The lifting frame of our rack carrier slides up and down on two fixed posts. Your part hangs from the frame and holds the bushes that run on a post.

Datum is the frame's underside, on the post's axis. The frame plate, 12 mm thick and faced on top to 10 mm after welding, has a 36.2 mm hole there, and your part is welded into it. The post is 19.9 mm across. With the frame down, the post's top is 4.5 mm below the datum and its wider collar 108 mm below. The frame then rises by 60 mm and must still be guided at the top.

Use two flanged dry bushes: 20 mm bore, 23 outside, 16.5 long including a flange of 30 x 1.5. A wall stands 22 mm from the axis. Braking pushes sideways with 385 N on each post. Two per robot, 3,000 a year.

With the frame raised, the post's top lies 64.5 mm below the datum, so both bushes must sit lower than that. The collar limits them from below at 108. That puts them at the bottom of a long tube.

The tube is turned from S355 hollow bar, which welds to the frame. It hangs 102 mm down; with the lower bush's flange this leaves 4.5 mm over the collar. The bottom 32 mm are bored to 23 for both bushes, one pressed in from each end, each with a lead-in. The upper flange tops out 68.5 mm below the datum, so the raised post still passes it by 4.

Above the seats the bore opens to 31 mm, so the upper bush with its 30 mm flange can go in from the top. Outside, 40 mm leaves 2 to the wall.

A 36 mm spigot, 5 mm long, centres the sleeve in the frame's hole, and the shoulder squares it. The seats are reamed after welding.

The part in CadQuery (millimetres):

```python
"""Guide sleeve. It stands on z = 0 with its lower end; the frame's underside, the brief's datum, is at z = 102."""

import cadquery as cq

PIN_BORE = 23
LEAD_IN = 0.5
FRAME_Z = 192
FRAME_T = 10
SLEEVE_Z, SLEEVE_D, SLEEVE_SEAT, SLEEVE_BORE, SLEEVE_SPIGOT = 90, 40, 32, 31, 36

SLEEVE_L = FRAME_Z - SLEEVE_Z
SLEEVE_TOP = SLEEVE_L + FRAME_T / 2
section = [
        (PIN_BORE / 2 + LEAD_IN, 0), (SLEEVE_D / 2, 0), (SLEEVE_D / 2, SLEEVE_L), (SLEEVE_SPIGOT / 2, SLEEVE_L), (SLEEVE_SPIGOT / 2, SLEEVE_TOP - LEAD_IN),
        (SLEEVE_SPIGOT / 2 - LEAD_IN, SLEEVE_TOP), (SLEEVE_BORE / 2, SLEEVE_TOP), (SLEEVE_BORE / 2, SLEEVE_SEAT), (PIN_BORE / 2 + LEAD_IN, SLEEVE_SEAT),
        (PIN_BORE / 2, SLEEVE_SEAT - LEAD_IN), (PIN_BORE / 2, LEAD_IN)]

result = cq.Workplane("XZ").polyline(section).close().revolve(360, (0, 0, 0), (0, 1, 0))
```
